This is the fixed core of a slow induction motor that drives a glue roller at 320 rpm. We build 150 motors a year, with one core in each.

The core is 160 mm long and sits in an aluminium housing bored to 150 mm. We estimate that the housing runs 55 K above a hall at up to 40 C; that is still to be tested. Inside turns a rotor of 83.3 mm diameter, with an air gap of 0.35 mm all round.

The winding has three phases and four poles and is fed at 12 Hz. It needs 36 slots, each for 68 loose wires of 0.9 mm plus liners. Expect a peak of about 0.78 T in the gap.

The reaction of 9.5 N m must reach the housing hot or cold. Two M8 threads pass through the housing's front towards the axis, 35 and 125 mm above the core's lower end.

An alternating field would drive eddy currents through solid iron, so the core is a stack of laser-cut electrical steel sheets, bonded and then ground.

The 84 mm bore leaves the 0.35 mm gap. The slots widen outwards from 3.8 to 7.2 mm, which keeps the teeth about 3.7 mm wide along their length. At a slot pitch of 7.33 mm in the bore they carry 0.78 x 7.33/3.7 = 1.5 T. Each slot has 107 mm2 for 43 mm2 of copper, and the wires drop in singly through a 2.4 mm mouth.

The outside is 150.1 mm, a 0.1 mm shrink fit. Aluminium outgrows steel by 150 x 0.000011 x 60 = 0.1 mm at a rise of 60 K, so the grip can't be trusted hot. Two seats, 5.6 mm wide and 3 mm deep, therefore take dog-point screws, which share 9.5/0.075 = 127 N. They are drilled through the housing's threads after shrinking, so they line up.

CAD program (CadQuery, mm):

```python
"""Stator core."""

import cadquery as cq

SHRINK = 0.1
STATOR_D = 150
STATOR_BORE = 84
STACK = 160
STACK_AT = 80
LOCK_SCREWS = [STACK_AT + STACK / 2 + z for z in (-45, 45)]
LOCK_SEAT = (5.6, 3)
SLOTS, SLOT_MOUTH, SLOT = 36, 2.4, [(43, 1.9), (62.5, 3.6)]  # slot: radius, half width


def slot_ring(count, slot):
    (r0, w0), (r1, w1) = slot
    mouth_r, mouth_w = STATOR_BORE / 2 - 2, SLOT_MOUTH / 2
    cutter = (
        cq.Workplane("XY")
        .polyline([
            (mouth_r, -mouth_w), (r0, -mouth_w), (r0, -w0), (r1, -w1),
            (r1, w1), (r0, w0), (r0, mouth_w), (mouth_r, mouth_w),
        ])
        .close()
        .extrude(STACK)
        .val()
    )
    return (
        cq.Workplane("XY")
        .polarArray(0, 0, 360, count)
        .eachpoint(lambda loc: cutter.moved(loc))
    )


def stator_stack():
    return (
        cq.Workplane("XY")
        .circle((STATOR_D + SHRINK) / 2)
        .circle(STATOR_BORE / 2)
        .extrude(STACK)
        .cut(slot_ring(SLOTS, SLOT))
    )


LOCK_SEATS = [(0, z - STACK_AT) for z in LOCK_SCREWS]

seat_d, seat_depth = LOCK_SEAT
lock_seats = (
    cq.Workplane("XZ", origin=(0, -(STATOR_D + SHRINK) / 2, 0))
    .pushPoints(LOCK_SEATS)
    .circle(seat_d / 2)
    .extrude(-seat_depth)
)

core = stator_stack().cut(lock_seats)  # drilled through the housing's threads, once the core is shrunk in

result = core
```
